Two power transistors that carry 50 A in turn, each of 15 milliohm, need cooling by 37 m³/h of air at up to 40 °C that flows along the circuit board on which the cooler stands. Take the upright mounting face, the board's top and the midpoint between the transistors as datum: the transistors lie 16 mm to either side, centred 16.5 mm up, under a clamp drawn in by one M4 screw at the midpoint, and their solder pads are close to the foot of the face. M4 screws come up through the board 80 mm to either side, 5 mm behind the face, and a thermistor stands up 35 mm downstream, 5.5 mm behind it, to the transistors' height; there is room for 58 mm behind the face, 110 mm of height and 260 mm of length, and 1,920 are wanted each year.

Conduction alone makes 50² x 0.015 = 38 W, and switching adds to it. At 1,920 a year an extrusion die pays, and 6063 extrudes well into fins and conducts heat well.

- **Fins:** ten, 44 mm long at 10 mm pitch, run with the air over a length of 230 mm. Their facing sides give 9 x 2 x 44 x 230 mm = 0.18 m². At an assumed 20 W/m²K that sheds 3.6 W/K, so 38 W warms the sink by about 11 K; to be tested.
- **Taper:** fins thin from 3 mm to 1.4 mm, as less heat flows toward the tip. The outer two taper on one side only, to 2.2 mm.
- **Base:** 10 mm thick. It spreads the heat and leaves 3 mm of metal on either side of the M4 holes in its foot, or 1.5 mm in front of them at the step.
- **Thermistor well:** 5.5 mm across and 19 mm deep, it reads the base beside the transistors.
- **Foot:** a step 1.5 mm deep and 4 mm high keeps the metal away from the solder pads.

CAD program (OpenSCAD, mm):

```openscad
// Channel heat sink.

$fn = 96;

SINK_W = 54;
SINK_BASE = 10;
SINK_L = 230;
SINK_TAP = 14;
FIN_ROOT = 3;
FIN_TIP = 1.4;
FIN_PITCH = 10;
CHANNEL_FINS = 10;
SINK_SCREW = 80;
SINK_RELIEF = [1.5, 4];
WELL = [5.5, 19];  // diameter, depth
WELL_X = -5.5;
CHANNEL_WELL = 35;
CLAMP_Z = 16.5;
TAP_D = 4;
eps = 0.01;

// The mounting face is at x = 0; the fins lie level and taper toward -x, the outer two on their inner side only.
module sink_section(fins) {
    taper = (FIN_ROOT - FIN_TIP) / 2;
    back = SINK_RELIEF[0];
    rise = SINK_RELIEF[1];
    top = (fins - 1) * FIN_PITCH + FIN_ROOT;

    polygon([
        [0, top], [0, rise], [-back, rise], [-back, 0], [-SINK_W, 0],
        for (k = [0 : fins - 2])
            let (low = k * FIN_PITCH + FIN_ROOT, high = (k + 1) * FIN_PITCH)
                each [
                    [-SINK_W, low - taper],
                    [-SINK_BASE, low],
                    [-SINK_BASE, high],
                    [-SINK_W, high + taper]
                ],
        [-SINK_W, top]
    ]);
}

// A blind hole up from the bottom face.
module bottom_hole(d, depth) {
    translate([0, 0, -eps])
        cylinder(d = d, h = depth + eps);
}

difference() {
    rotate([90, 0, 0])
        linear_extrude(height = SINK_L, center = true)
            sink_section(CHANNEL_FINS);

    // Sink feet
    for (y = [-SINK_SCREW, SINK_SCREW])
        translate([-SINK_BASE / 2, y, 0])
            bottom_hole(TAP_D, SINK_TAP);

    // Clamp tap, through the base
    translate([-SINK_BASE - eps, 0, CLAMP_Z])
        rotate([0, 90, 0])
            cylinder(d = TAP_D, h = SINK_BASE + 2 * eps);

    // Well
    translate([WELL_X, CHANNEL_WELL, 0])
        bottom_hole(WELL[0], WELL[1]);
}
```
